To check belt tension in a robot's wrist, a mechanic looks and listens through two holes in a flat cover. Between checks they must be shut against spatter and dust.

- The holes are 8 mm in diameter, 28 mm apart, with an M4 thread midway between them. The cover is 3 mm thick.
- The head of an M8 screw, 14 mm across and 4.4 high, stands 26 mm from the M4 thread, square to the line of the holes.
- Both holes should open without any loose part to lose.
- It lies on the outside of the wrist, so it should be thin and have no corners that catch sleeves or hoses.
- 300 a year, for next to nothing.

One strip on the middle thread can shut both holes and swing aside when its screw is loosened, so nothing comes off. I make it 42 × 14 mm with round ends. The ends are centred on the holes, so the lid overlaps each by 3 mm all round.

The width also decides whether it opens. The holes come free once the lid has turned 52°, and its end meets the M8 head at 68°, so there is a usable range between. A much wider lid would hit the head first.

Nothing loads it, so 1 mm sheet steel with a 4.5 mm hole for the M4 screw is enough. It is cut by laser, which needs no tool at this volume. Tumbling takes off the sharp edges, and blackening gives a modest guard against rust.

The model, in CadQuery:

```python
"""Gauge lid."""

import cadquery as cq

CLEARANCE = {3: 3.4, 4: 4.5, 5: 5.5, 6: 6.6, 8: 9, 10: 11, 12: 13.5, 16: 17.5}

COVER_PLUG = 4  # the thread
GAUGE_LID = (42, 14, 1)

length, width, t = GAUGE_LID
result = (
    cq.Workplane("XY")
    .slot2D(length, width, 90)
    .extrude(t)
    .faces(">Z")
    .workplane(origin=(0, 0, t))
    .hole(CLEARANCE[COVER_PLUG])
)
```
